Everything that a 100 kg hoist lifts hangs on one rod inside the control handle. It joins the chain above to the hook's holder below, and is put in from above, through box, collar and slider.

Heights from its lower end, in mm:

- -1 to 28: holder cap, thread M14 × 1.5; a 4 mm locking pin crosses at 14.
- 96 to 130: a plastic slider, bore 14.2, moves along the rod.
- 158: top of a collar, bore 14.1, which the rod must clamp down.
- 158 to 160.5: floor of a plastic box, hole 18.4.
- 218 to 230: the box's lid, bore 22.2; an O-ring 18 × 2.5 at 225.5 keeps water out.
- 239.5: axis of a 5 mm pin, 20 long, through the chain's last link (4 mm wire). The pin must not work out.

Load: 981 N, and about 5 kN in a snag. 4,000 a year.

The rod enters from above, so its diameters grow upward: 14, 18 and 22 mm. The step at 158 mm clamps the collar. The 14 mm part is smooth where the slider runs.

I turn it from 42CrMo4 bar that is sold tempered, so no heat treatment follows to distort it. The lower 32 mm are threaded.

The locking pin's hole is not drilled in the loose rod: the cap stops turning wherever it clamps the collar, so two holes made apart could miss each other by up to a quarter turn. It is drilled, 4 mm, through cap and rod together once the cap is screwed tight. The program shows the finished rod, with this hole in it.

The head has a slot 4.5 mm wide, open at the top, for the last link. The chain pin crosses it, and a circlip groove at the same height lets a 22 mm circlip cover both ends of the pin. The O-ring's groove is 18.3 mm across at its floor, which squeezes the cord by about a fifth.

The weakest section is the thread at the locking pin. A core of 12.2 mm less a 4 mm hole leaves about 68 mm²: 5,000 / 68 = 74 N/mm². That is far below the steel's yield; the given interfaces, not strength, set the diameters.

The part in FreeCAD (millimetres):

```python
"""Load rod. Carries the load from the chain to the hook holder."""

import math
import FreeCAD as App
import Part
from FreeCAD import Vector


def polar(radius, angle, centre=(0, 0)):
    return (centre[0] + radius * math.cos(math.radians(angle)), centre[1] + radius * math.sin(math.radians(angle)))


LEAD_IN = 0.5
CENTRE_D = 3.35
BODY_Z = 770
WIRE = 4
PITCH = 12
WHEEL_Z = -24
FALL_LINKS = 33
RINGS = {22: (21, 26, 1.2)}  # DIN 471: inside, outside, thickness
CAP_PIN_Z = 133
CAP_TURN = 30
ROD_D = 14
ROD_Z = 119
ROD_NECK = 18
ROD_HEAD = 22
CHAIN_PIN = 5
CHAIN_PIN_Z = BODY_Z + WHEEL_Z - (FALL_LINKS - 0.5) * PITCH + CHAIN_PIN / 2
ROD_SEAL, ROD_SEAL_Z = (18, 2.5), 344.5  # O-ring in the lid, ISO 3601
BOX_Z = 277
BOX_H = 60


def turned(profile):
    """Revolves (radius, height) corners about the z axis. A third number rounds that corner."""
    points = [Vector(corner[0], 0, corner[1]) for corner in profile]
    edges = []
    here = points[0]
    for i in range(1, len(points)):
        point = points[i]
        if len(profile[i]) > 2:
            r = profile[i][2]
            before = (points[i - 1] - point).normalize()
            after = (points[(i + 1) % len(points)] - point).normalize()
            half = before.getAngle(after) / 2
            start = point + before * (r / math.tan(half))
            middle = point + (before + after).normalize() * (r / math.sin(half) - r)
            end = point + after * (r / math.tan(half))
            edges.append(Part.LineSegment(here, start).toShape())
            edges.append(Part.Arc(start, middle, end).toShape())
            here = end
        else:
            edges.append(Part.LineSegment(here, point).toShape())
            here = point
    edges.append(Part.LineSegment(here, points[0]).toShape())
    return Part.Face(Part.Wire(edges)).revolve(Vector(0, 0, 0), Vector(0, 0, 1), 360)


def bore(d, start, end, centre, axis):
    return Part.makeCylinder(d / 2, end - start, centre + axis * start, axis)


def centred(start, steps, ground):
    """The profile of a shaft from (diameter, end) steps, between DIN 332 centres. Shoulders are chamfered and filleted, and a ground diameter ends in a DIN 509 E 0.6 x 0.3 undercut."""
    first, (last, end) = steps[0][0], steps[-1]
    depth = CENTRE_D / 2 / math.tan(math.radians(30))
    corners = [(0, start + depth), (CENTRE_D / 2, start), (first / 2 - LEAD_IN, start), (first / 2, start + LEAD_IN)]
    for (a, z), (b, _) in zip(steps, steps[1:]):
        low, high = a / 2, b / 2
        if a in ground:
            corners += [(low, z - 2.5), (low - 0.3, z - 1.4), (low - 0.3, z, 0.6)]
        else:
            corners += [(low, z, 0.6)]
        corners += [(high - LEAD_IN, z), (high, z + LEAD_IN)]
    return [*corners, (last / 2, end - LEAD_IN), (last / 2 - LEAD_IN, end), (CENTRE_D / 2, end), (0, end - depth)]


def ring_groove(size, face, side):
    """The groove of a circlip that bears on a face from that side."""
    inside, outside, t = RINGS[size]
    far = face + side * (t + 0.1)
    return turned([(inside / 2, face), (outside / 2, face), (outside / 2, far), (inside / 2, far)])


def stadium(length, width, z):
    """An upright slot outline in the XZ plane, centred at height z."""
    r = width / 2
    low, high = z - length / 2 + r, z + length / 2 - r
    return Part.Face(Part.Wire([
        Part.LineSegment(Vector(r, 0, low), Vector(r, 0, high)).toShape(),
        Part.Arc(Vector(r, 0, high), Vector(0, 0, high + r), Vector(-r, 0, high)).toShape(),
        Part.LineSegment(Vector(-r, 0, high), Vector(-r, 0, low)).toShape(),
        Part.Arc(Vector(-r, 0, low), Vector(0, 0, low - r), Vector(r, 0, low)).toShape(),
    ]))


def rod_blank():
    pin, floor = CHAIN_PIN_Z - ROD_Z, ROD_SEAL[0] / 2 + 0.15
    blank = turned(centred(0, [(ROD_D, BOX_Z - ROD_Z), (ROD_NECK, BOX_Z + BOX_H - ROD_Z), (ROD_HEAD, pin + 5.2)], [ROD_D]))
    blank = blank.cut(ring_groove(22, pin - RINGS[22][2] / 2 - 0.05, 1))
    return blank.cut(turned([(r, ROD_SEAL_Z - ROD_Z + s * 0.66 * ROD_SEAL[1]) for r, s in ((floor, -1), (ROD_HEAD, -1), (ROD_HEAD, 1), (floor, 1))]))


def chain_slot():
    outline = stadium(30, WIRE + 0.5, CHAIN_PIN_Z - ROD_Z + 7.5)
    outline.translate(Vector(0, -ROD_HEAD, 0))
    return outline.extrude(Vector(0, 2 * ROD_HEAD, 0))


rod = rod_blank()
rod = rod.cut(chain_slot())
rod = rod.cut(bore(CHAIN_PIN, -ROD_HEAD, ROD_HEAD, Vector(0, 0, CHAIN_PIN_Z - ROD_Z), Vector(1, 0, 0)))
rod = rod.cut(bore(4, -ROD_D, ROD_D, Vector(0, 0, CAP_PIN_Z - ROD_Z), Vector(*polar(1, CAP_TURN), 0)))  # drilled together with the cap, once it is screwed tight

result = rod.removeSplitter()
Part.show(result)
```
